The electronics of a cleaning drone sit behind its nose, under a cover. They need a shelf on the front cross beam.

Datum: middle of the beam's top; y toward the tail.
- Beam: 20 mm wide, M3 threads at x = ±40 and ±70, y = 0.
- On top: flight controller and radio, 64 × 44 mm, centred at x = ±120, y = 25, each with two M3 screws 74 mm apart along x.
- Underneath: two taped modules, 54 × 36 mm, centred at x = ±112, y = 30.
- The cover's two 8 mm bosses stand on top at x = ±120, y = -23, screwed from below with 3.9 mm screws.
- Leads must pass between top and underside near the middle.
- Room: x = ±175; the cover's walls close in to about ±160 at y = -32.
- Load: 0.3 kg of equipment, in vibration. 100 a year.

Everything sits at one level, so a flat plate will do. It is cut by laser from 5052-H32 sheet and tapped in a jig, with no bends.

The load is small; the threads set the thickness. 3 mm gives an M3 screw six turns, so controller and radio need no nuts, which would foul the modules taped underneath.

The outline is a U. A strip lies over the beam and reaches 32 mm ahead of its centre line for the cover's bosses. Two wings, from x = 76 to 172, reach 49 mm behind it and carry a unit on each face. The gap between the wings lets leads cross from below to above. The front corners are cut at a slant to follow the cover. Corners are rounded to 4 mm.

CAD program (CadQuery, mm):

```python
"""Front deck, in the drone's axes: the brief's datum, the middle of the front beam's top, lies at (0, -311, 649)."""

import cadquery as cq

FRAME_Z = 594
BOX_H = 55
FRAME_TOP = FRAME_Z + BOX_H
BEAM_Y = 311
DECK_T, DECK_SCREWS = 3, (-70, -40, 40, 70)
DECK_TOP = FRAME_TOP + DECK_T
FRONT_BOSS = (120, -334)
CONTROLLER_AT, RADIO_AT, MODULE_EAR = (120, -286), (-120, -286), 37
CLEAR = {3: 3.4, 4: 4.5}
SIDES = (1, -1)


def both_sides(points):
    return [*points, *((-p[0], *p[1:]) for p in reversed(points) if p[0])]


half = [(76, -301), (76, -262), (172, -262), (172, -312), (150, -343)]

deck = (
    cq.Workplane("XY", origin=(0, 0, FRAME_TOP))
    .polyline(both_sides(half))
    .close()
    .extrude(DECK_T)
    .edges("|Z")
    .fillet(4)
)

# Threads stand at their major diameter
deck = (
    deck.faces(">Z")
    .workplane(origin=(0, 0, DECK_TOP))
    .pushPoints([(x, -BEAM_Y) for x in DECK_SCREWS])
    .hole(CLEAR[3])
    .pushPoints([(side * FRONT_BOSS[0], FRONT_BOSS[1]) for side in SIDES])
    .hole(CLEAR[4])
    .pushPoints([(x + end * MODULE_EAR, y) for x, y in (CONTROLLER_AT, RADIO_AT) for end in SIDES])
    .hole(3)
)

result = deck
```
